The camera head on top of a fire robot's mast needs a lid. It is almost the highest point of the machine, so it meets door frames, hose jets and heat. The cameras are reached through it.

Datum: the cable hole's axis in the housing, x rearward. The housing's rim is a long hexagon: 72 mm wide at its ends, x −114 and x 68, and 108 mm wide at x −6, with 6 mm corners. Its wall is 10 mm thick. A rubber gasket on the rim is squeezed to 1.7 mm.

M4 threads, 10 mm deep, stand at x −108 and 62, y ±30, and at x −6, y ±49. A pressure vent with an M12 × 1.5 thread, 9 mm long, goes through the lid at x −29 on the centreline. Its plastic head, 18 mm wide, stands 12 mm above the lid. Build 60 a year.

Knocks and an even squeeze on the gasket both ask for a stiff lid, so it is 10 mm thick, milled from aluminium plate and black anodised. That also gives the vent's 9 mm thread its full length.

The outline follows the housing's rim. The top edge has a 5 mm bevel all round, so a door frame slides off it. With the bevel alone, though, the frame would then strike the vent, which stands 12 mm proud; once broken, it lets water in on the cameras. A lengthwise rib on each side of the vent therefore carries the frame over it. The ribs are 14 mm high, 2 mm more than the vent, and 6 mm wide, with a level top 20 mm long centred on x −29 and both ends sloped at 45°. The 30 mm between them leaves 6 mm on each side of the vent's head for a socket. They are milled in one with the lid from 25 mm plate.

The bevel would cut into the screws' seats, since they stand only 5 to 6 mm from the edge. Each screw therefore sits in an 8 mm counterbore, 5 mm deep, whose floor is level with the bevel's foot. The heads get a full flat seat and lie below the top. Five millimetres of metal remain under them, and M4 × 14 screws reach 7.3 mm into the housing.

Six screws, one near each corner of the hexagon, press the gasket where the rim changes direction.

CAD program (FreeCAD, mm):

```python
"""Camera lid."""

import FreeCAD as App
import Part
from FreeCAD import Vector


def grid(xs, ys):
    return [(x, y) for x in xs for y in ys]


def both(half):
    return -half, half


CLEAR = {3: 3.4, 4: 4.5, 5: 5.5, 6: 6.6, 8: 9, 10: 11, 16: 18}
COUNTERBORE = {4: 8, 5: 9.5, 6: 11, 8: 14.5, 10: 18}
HEAD_FRONT = -114
HEAD_REAR = 68
HEAD_WAIST = -6
HEAD_W = 108
HEAD_END_W = 72
HEAD_WALL = 10
LID_T = 10
LID_SCREWS = [(x, y) for x in (HEAD_FRONT + 6, HEAD_REAR - 6) for y in both(30)] + grid([HEAD_WAIST], both((HEAD_W - HEAD_WALL) / 2))
LID_BEVEL = 5
BREATHER_X = -29
VENT_RIB = (20, 6, 14)  # length of its level top, width, height: 2 more than the vent's
VENT_RIB_GAP = 30


def prism(points, direction):
    """Extrudes the closed polygon through the points."""
    return Part.Face(Part.makePolygon(points + points[:1])).extrude(direction)


def holes(points, diameter, depth):
    """Cutters for holes that go down from the top of the lid."""
    return [Part.makeCylinder(diameter / 2, depth, Vector(x, y, LID_T - depth)) for x, y in points]


def head_plan():
    end, radius = HEAD_END_W / 2, 6
    right = [(HEAD_REAR, end), (HEAD_WAIST, HEAD_W / 2), (HEAD_FRONT, end)]
    corners = right + [(x, -y) for x, y in right[::-1]]
    body = prism([Vector(x, y, 0) for x, y in corners], Vector(0, 0, LID_T))
    return body.makeFillet(radius, [e for e in body.Edges if e.BoundBox.ZLength > LID_T / 2])


lid = head_plan()
lid = lid.makeChamfer(LID_BEVEL, [e for e in lid.Edges if e.CenterOfMass.z > LID_T - 0.01])
lid = lid.cut(holes(LID_SCREWS, CLEAR[4], LID_T))
lid = lid.cut(holes(LID_SCREWS, COUNTERBORE[4], LID_BEVEL))
lid = lid.cut(holes([(BREATHER_X, 0)], 12, LID_T))
top, width, height = VENT_RIB
ribs = []
for side in both(1):  # the ribs carry a door frame over the vent; their ends slope at 45 degrees
    y = side * (VENT_RIB_GAP + width) / 2 - width / 2
    profile = [(-top / 2 - height, 0), (top / 2 + height, 0), (top / 2, height), (-top / 2, height)]
    ribs.append(prism([Vector(BREATHER_X + x, y, LID_T + z) for x, z in profile], Vector(0, width, 0)))

result = lid.multiFuse(ribs).removeSplitter()
Part.show(result)
```
